People slap the emergency stop on the front of a tugger. It sits in a 3.5 mm plastic cover that needs holding and backing there. Datum: the cabinet shelf's top, the cover's flat inner face and the centreline; y runs rearward.

- Cover: top edge at height 96, M5 screws at x ±106, height 22.
- Stop button: centre at height 76. Its nut is 30 mm over the corners and lies against the cover. Its contact block, 30 square next to the nut and 20 wide by 38 high behind that, goes in from the front together with the cover.
- Shelf: M6 threads at x ±95 and ±117, y 40.
- A mast foot stands on the shelf, 160 wide, from y 38.5 rearward.
- Allow 300 N on the button.
- One per machine, 200 a year.

The slap tries to fold the bracket back: 300 N x 76 mm = 22.8 N m. An angle of 4 mm S235, laser cut and bent once, takes it. The weakest section runs through the foot's four screw holes, where 62 mm of width is left, and sees about 139 N/mm2.

The upright flange is 256 mm wide and 95 high, so it backs the cover almost to its top edge. A 46 mm slot, open at the top and reaching down to height 53, clears the nut and lets the contact block pass with the cover.

The foot is 52 mm deep. It is cut away over 168 mm from y = 30 to clear the mast's foot, which leaves a 44 mm tab at each end for two screws. Clinch nuts go in 6.4 mm holes in the flange, because nobody can hold a loose nut behind the cover.

The model, in CadQuery:

```python
"""Stop bracket. Carries the front cover's top, and backs it round the stop button."""

import cadquery as cq


def both(spots):
    """The spots, then their mirror images across x = 0."""
    return [*spots, *[(-x, *rest) for x, *rest in spots]]


CLEAR = {3: 3.4, 4: 4.5, 5: 5.5, 6: 6.6, 8: 9, 10: 11, 12: 13.5}
CLINCH = {3: (4.2, 6.3, 1.5), 4: (5.4, 7.9, 2), 5: (6.4, 8.7, 2)}  # self-clinching nuts: hole, body and its height
SEAM_Z = 987
FRONT_STOP_Z = 966
SHELF_Z = 880
SHELF_T = 10
SHELF_TOP = SHELF_Z + SHELF_T
COVER_BRACKET, COVER_BRACKET_HOLES, COVER_SCREW_RISE = (44, 52, 34), both([(11, 40)]), 22
HIGH_BRACKETS = both([(106, SHELF_TOP)])
STOP_BRACKET_T, STOP_NOTCH = 4, 46
MAST_FOOT = 160


def bracket_screws(brackets):
    return [(x + across, back) for x, _ in brackets for across, back in COVER_BRACKET_HOLES]


wide, foot, _ = COVER_BRACKET
height = SEAM_Z - 2 - SHELF_TOP

# the bent sheet
bracket = (
    cq.Workplane("YZ")
    .polyline([
        (0, 0),
        (foot, 0),
        (foot, STOP_BRACKET_T),
        (STOP_BRACKET_T, STOP_BRACKET_T),
        (STOP_BRACKET_T, height),
        (0, height),
    ])
    .close()
    .extrude(HIGH_BRACKETS[0][0] + wide / 2, both=True)
)
bracket = bracket.edges(cq.selectors.NearestToPointSelector((0, 0, 0))).fillet(2 * STOP_BRACKET_T)
bracket = bracket.edges(
    cq.selectors.NearestToPointSelector((0, STOP_BRACKET_T, STOP_BRACKET_T))
).fillet(STOP_BRACKET_T)

# clears the mast's foot
mast_window = (
    cq.Workplane("XY")
    .center(0, foot)
    .rect(MAST_FOOT + 8, foot - 8)
    .extrude(2 * STOP_BRACKET_T, both=True)
    .edges("|Z")
    .fillet(6)
)

# the notch round the stop button
stop_notch = (
    cq.Workplane("XZ")
    .center(0, FRONT_STOP_Z - SHELF_TOP + STOP_NOTCH / 2)
    .rect(STOP_NOTCH, 2 * STOP_NOTCH)
    .extrude(2 * STOP_BRACKET_T, both=True)
    .edges("|Y")
    .fillet(STOP_NOTCH / 2 - 3)
)

screw_holes = (
    cq.Workplane("XY")
    .pushPoints(bracket_screws(HIGH_BRACKETS))
    .circle(CLEAR[6] / 2)
    .extrude(2 * STOP_BRACKET_T, both=True)
)
nut_holes = (
    cq.Workplane("XZ")
    .pushPoints([(x, COVER_SCREW_RISE) for x, _ in HIGH_BRACKETS])
    .circle(CLINCH[5][0] / 2)
    .extrude(2 * STOP_BRACKET_T, both=True)
)

result = bracket.cut(mast_window).cut(stop_notch).cut(screw_holes).cut(nut_holes)
```
